We tighten each mower track by pushing its front wheel forward with a two-legged fork. Design the leg; one goes on either side of the wheel, 1,200 a year.

The datum is the wheel's axle, x to the rear and z up.
- The leg pushes a 38 mm sleeve on the axle. The wheel must come out forward.
- The fork's back plate has its front face at x = 323 and stands on the track frame's top at z = 48. A tension rod meets that plate at z = 91.
- The frame's top is open from the front to x = 206 and closed behind. The fork must slide back 55 mm to free the track.
- Sideways, the leg has the room from 38 to 47 mm from the track's middle.
- The track passes above the axle at z = 119 and rises to the rear.

A track stalled in reverse loads each leg with 2.3 kN if the axle's clamp slips. Mud is normal.

The push starts at the axle and has to arrive above the frame, so the leg is a cranked flat plate: 5 mm S235, laser cut, welded to the back plate. Five millimetres fits the 9 mm of side room.

At the front, a slot 38.4 mm wide, open forward, takes the 38 mm sleeve. The fork pushes on it, yet the wheel draws straight out.

The leg drops below the frame's top as far back as x = 143, where the 10 mm rounding of its lower bend ends. Sliding back 55 mm brings that point to 198, 8 mm short of the end of the opening. That is why the bend's corner lies at x = 140: at 150 the rounding would reach 208, 2 mm past the end, and the leg would catch on the frame just short of its full slide. From the bend a straight limb 36 mm deep lies along the frame's top.

That limb is the weak section. Its middle is 66 mm above the axle, so 2,300 N × 66 mm/(5 × 36²/6) = 141 MPa, and direct load adds 13. Yield is 235. The bends in the outline are rounded, up to 40 mm, to avoid notches.

The part in CadQuery (millimetres):

```python
"""Fork leg, drawn flat: y here is the brief's z, and the thickness runs along z.

The origin is the mower's, at floor level; the wheel's axle lies at (-391, 157).
"""

import cadquery as cq

TUB_BOTTOM = 205
TRACK_T = 16
LUG_H = 22
TRACK_IN = TRACK_T + LUG_H
IDLER_D = 238
IDLER = (-391, TRACK_IN + IDLER_D / 2)
IDLER_SLEEVE_D = 38
FORK_T = 5
FORK_BACK = -60
POST_T = 8

(x, z), gap, back = IDLER, IDLER_SLEEVE_D + 0.4, FORK_BACK - POST_T

# (x, y, corner radius)
bends = [
    (x + 130, TUB_BOTTOM + 36, 40),
    (x + 10, z + 31, 20),
    (x - 10, z + 31, 3),
    (x - 10, z - 31, 3),
    (x + 35, z - 31, 20),
    (x + 140, TUB_BOTTOM, 10),  # the last bend stays in the frame's opening when the fork slides back 55
]

leg = (
    cq.Workplane("XY")
    .polyline([(back, TUB_BOTTOM), (back, TUB_BOTTOM + 36)] + [(px, py) for px, py, _ in bends])
    .close()
    .extrude(FORK_T)
)
for px, py, r in bends:
    leg = leg.edges(cq.selectors.NearestToPointSelector((px, py, FORK_T / 2))).fillet(r)

slot = cq.Workplane("XY").center(x - 15.2, z).slot2D(30 + gap, gap).extrude(FORK_T)
result = leg.cut(slot)
```
